Each finger of an electric gripper is swung by a pair of these, one on either face of a 10 mm thick worm wheel, which makes 240 a year. Measured from the wheel's Ø5 pivot pin, on which link and wheel turn together, a Ø3 drive pin through the wheel sits 8 mm up, and the finger hangs on a second Ø5 pin at 62 mm, about which it must turn freely. At the motor's stall the wheel puts 6.5 N m into the pair, and the slot they swing in is 22.4 mm wide, wheel included.

The slot leaves (22.4 - 10) / 2 = 6.2 mm beside the wheel, so the link is 6 mm thick. I mill it from 6061-T6 flat bar: a straight bar with round ends, 12 mm wide and 74 mm long.

Each link carries half the torque, 3.25 N m. At the drive pin that is 3,250 / 8 ≈ 410 N, or 23 MPa on the 3 x 6 mm of hole. Beyond it the link bends; the worst section is through the pin's hole, with about 20 MPa. Aluminium takes both with ease.

The two pivot holes are reamed to 5.05 mm, so they turn on their pins with little play, which would show at the fingertips. The drive pin's hole is 2.98 mm, a press fit, because any play there would let the finger rattle against the wheel. Between it and the pivot 4 mm of metal remains.

The model, in build123d:

```python
"""Inner link."""

from collections import namedtuple
from build123d import *

DOWEL_D = 3
PIN_PRESS = 0.02
LINK = 62
PIN_D = 5
DRIVE_PIN_R = 8
LINK_T = 6
LINK_WIDTH = 12
DOWN = (Align.CENTER, Align.CENTER, Align.MAX)
PITCH = {2: 0.4, 2.5: 0.45, 3: 0.5, 4: 0.7, 5: 0.8, 6: 1, 8: 1.25}
Holes = namedtuple("Holes", "name places d depth kind blind counterbore countersink", defaults=("drill", False, None, None))


def axial(points, z, way=-1):
    return [(Vector(x, y, z), Vector(0, 0, way)) for x, y in points]


def heads(places, sunk=0):
    """Where the screws of these holes bear."""
    return [Plane(p + d * sunk, z_dir=-d).location for p, d in places]


def pilot(holes):
    """Diameter and depth of the drill that goes before a tap or reamer."""
    if holes.kind == "tap":
        return round((holes.d - PITCH[holes.d]) * 20 + 0.01) / 20, holes.depth + 2 * PITCH[holes.d] * holes.blind
    return (round(holes.d - 0.21, 1), holes.depth + 0.8 * holes.blind) if holes.kind == "ream" else (holes.d, holes.depth)


def drill(*patterns):
    """Cuts patterns of holes into the part that is being built."""
    for holes in patterns:
        with Locations(*heads(holes.places)):
            Cylinder(holes.d / 2, holes.depth, align=DOWN, mode=Mode.SUBTRACT)
            if holes.blind and holes.kind != "drill":
                Cylinder(pilot(holes)[0] / 2, pilot(holes)[1], align=DOWN, mode=Mode.SUBTRACT)
            if holes.counterbore:
                Cylinder(holes.counterbore[0] / 2, holes.counterbore[1], align=DOWN, mode=Mode.SUBTRACT)
            if holes.countersink:
                Cone(holes.d / 2, holes.countersink / 2, (holes.countersink - holes.d) / 2, align=DOWN, mode=Mode.SUBTRACT)


def inner_link_holes():
    return [Holes("pivots", axial([(0, 0), (0, LINK)], LINK_T), PIN_D + 0.05, LINK_T, "ream"), Holes("drive pin", axial([(0, DRIVE_PIN_R)], LINK_T), DOWEL_D - PIN_PRESS, LINK_T, "ream")]


def inner_link_outline():
    with BuildSketch(mode=Mode.PRIVATE) as outline:
        with Locations((0, LINK / 2)):
            SlotCenterToCenter(LINK, LINK_WIDTH, rotation=90)
    return outline.sketch


outline = inner_link_outline()
with BuildPart() as link:
    extrude(outline, LINK_T)
    drill(*inner_link_holes())

result = link.part
```
